- Cross beam of a four-rotor survey drone. Two of them join the centre body to the tubes that carry the rotors. 240 a year.
- Datum: the middle of its length.
- It is clamped between two flat plates 20 mm apart by upright M3 bolts at 37 and 49 mm either side. Each bolt wears a spacer 4.5 mm in diameter and 20 mm long, which must pass through the beam.
- At each end a rectangular plug, 10.2 x 18.2 mm with the long side upright, is glued 18 mm deep into it. The plug's shoulder sits 277 mm from the datum.
- An upright 3 mm spring pin at 247 mm either side holds a rib.
- Load: 36 N upward at 290 mm on both sides at full thrust, and several times that in a hard landing.
- Outdoor use. Every gram costs flight time.

The plates and plugs nearly settle the section: 20 mm high outside, and 10.4 x 18.4 mm inside for 0.1 mm of glue all round. That leaves a 0.8 mm wall, so I use 12 x 20 x 0.8 rectangular tube in 6061-T6, sawn to 554 mm so that the ends meet the plugs' shoulders.

The worst section is at the outer bolt: 36 N x 241 mm = 8.7 N m. With the bolt holes taken out, the stress is about 48 MPa. The alloy yields near 275 MPa, which leaves room for landings.

The bolt holes are 4.6 mm, so the spacers slide through and take the clamping force that would otherwise crush the thin walls. The 3 mm pin holes stop 10.5 mm short of the plugs' ends and cut no glued length. All holes run straight through from one side and are drilled in one jig, which keeps both beams alike. Black anodising protects them outdoors.

CAD program (CadQuery, mm):

```python
"""Spar."""

import cadquery as cq

ROTOR_Y = 290
SIDES = [-1, 1]
PIN_D = 3
SPAR_W = 12
SPAR_H = 20
SPAR_WALL = 0.8
SPAR_R = 1.3
BOLT_Y = (37, 49)
SLEEVE_HOLE = 4.6
TEE_BACK = 13
RIB_Y = 247
SPAR_L = 2 * (ROTOR_Y - TEE_BACK)

bore = (
    cq.Workplane("XY")
    .box(SPAR_W - 2 * SPAR_WALL, SPAR_L, SPAR_H - 2 * SPAR_WALL)
    .edges("|Y")
    .fillet(SPAR_R - SPAR_WALL)
)

spar = (
    cq.Workplane("XY")
    .box(SPAR_W, SPAR_L, SPAR_H)
    .edges("|Y")
    .fillet(SPAR_R)
    .cut(bore)
    .faces(">Z")
    .workplane(origin=(0, 0, 0))
    .pushPoints([(0, j * y) for j in SIDES for y in BOLT_Y])
    .hole(SLEEVE_HOLE)
    .faces(">Z")
    .workplane(origin=(0, 0, 0))
    .pushPoints([(0, j * RIB_Y) for j in SIDES])
    .hole(PIN_D)
)

result = spar
```
